At the front end of a blower's shaft a 6206 bearing, Ø62 x 16, needs a seat that centres it, stops it from moving forward and shuts out workshop dust. Taking the cover's seat face as zero and forward as positive, the outer ring lies from -12 to 4 mm with a 0.5 mm shim in front of it, the shaft's end screw reaches 15.4 mm, and the cover offers a Ø72 bore 11.5 mm deep and three M6 threads on Ø98. Air from the blower, at up to 0.57 bar, seeps along the shaft into this space and must not escape. The blower may stand on this end with the cup inside a Ø150 hole, so the rotor's weight then rests on it: allow 716 N, the weight of the whole 73 kg machine; output is 3,000 a year.

A closed cap that is also the bearing seat saves a separate dust cover. I die-cast it in A380 and turn the spigot, seat face and bearing bore in one chucking, because any offset between spigot and bore would move the rotor sideways.

The skirt reaches 11 mm into the cover, Ø71.98 outside and Ø62 inside, which leaves a 5 mm wall. The bore surrounds nearly the full width of the ring. The shoulder stands at 4.5 mm, so the ring and its 0.5 mm shim just fill the space, and it is about 3 mm wide all round.

Inside, the end wall begins at 16.5 mm and clears the turning screw head by 1.1 mm. It carries only the air, 0.057 N/mm² on Ø55, which bends it with about 0.75 x 0.057 x (27.5 / 2.5)² = 5 N/mm², so 2.5 mm is enough.

Three ears 6 mm thick take the screws. The air pushes on the Ø72 spigot with 0.057 x π x 36² = 232 N, so with the blower on end each carries (716 + 232) / 3 = 316 N. Liquid sealant on the seat face keeps the air in. They reach 57 mm from the axis, well inside the hole's 75 mm.

The part in CadQuery (millimetres):

```python
"""Bearing cup."""

from math import radians, tan
import cadquery as cq

STOCK = 0.6
DRAFT = 2
CLEAR = {4: 5, 5: 5.5, 6: 6.6, 8: 9, 10: 11}
FRONT_BEARING = 4
PILOT_PLAY = 0.01
HUB_BOSS_R = 36
CUP_SEAT, CUP_H, CUP_R, CUP_EAR_T, CUP_SCREW_R, CUP_ANGLE = 8, 19, 37, 6, 49, -20
SHIM_T = 0.5  # nominal; chosen at assembly, to leave the outer ring 0.05 of play at most
BEARING_D = 62


def lean(height, angle=DRAFT):
    return abs(height) * tan(radians(angle))


def revolved(points):
    return cq.Workplane("XZ").polyline(points).close().revolve(360, (0, 0, 0), (0, 1, 0))


def boss(d, root, tip, angle=DRAFT):
    """A drafted boss or core pin, d across at its tip."""
    return revolved([(0, root), (d / 2 + lean(tip - root, angle), root), (d / 2, tip), (0, tip)])


def oblong(length, width, radius):
    return cq.Sketch().rect(length, width).vertices().fillet(radius)


CUP_SKIRT = 11
CUP_SHOULDER, CUP_FIT = CUP_SEAT - FRONT_BEARING + SHIM_T, HUB_BOSS_R - PILOT_PLAY


def bearing_cup_casting():
    bore = BEARING_D / 2
    cup = revolved([(0, CUP_H), (CUP_R - 2.5, CUP_H), (CUP_R, -STOCK), (HUB_BOSS_R + 0.7, -STOCK),
                    (HUB_BOSS_R + 0.3, -CUP_SKIRT - STOCK), (0, -CUP_SKIRT - STOCK)])
    cup = cup.faces(">Z").edges().fillet(2)
    ear = (
        cq.Workplane("XY", origin=(CUP_SCREW_R - 7, 0, -STOCK))
        .placeSketch(oblong(30, 16, 7.5))
        .extrude(CUP_EAR_T + STOCK, taper=DRAFT)
    )
    for i in range(3):
        cup = cup.union(ear.rotate((0, 0, 0), (0, 0, 1), -CUP_ANGLE + i * 120))
    return (
        cup
        .cut(boss(2 * bore - 1.8, -CUP_SKIRT - 1, CUP_SHOULDER - STOCK))
        .cut(boss(2 * bore - 7, 0, CUP_H - 2.5))
    )


bore, end = BEARING_D / 2, -CUP_SKIRT
cup = bearing_cup_casting().cut(
    revolved([(0, CUP_SHOULDER), (bore, CUP_SHOULDER), (bore, end + 0.5), (bore + 0.5, end), (CUP_FIT - 0.5, end), (CUP_FIT, end + 0.5),
              (CUP_FIT, 0), (70, 0), (70, -20), (0, -20)])
)
screw_holes = (
    cq.Workplane("XY", origin=(0, 0, -1))
    .polarArray(CUP_SCREW_R, -CUP_ANGLE, 360, 3)
    .circle(CLEAR[6] / 2)
    .extrude(CUP_H)
)

result = cup.cut(screw_holes)
```
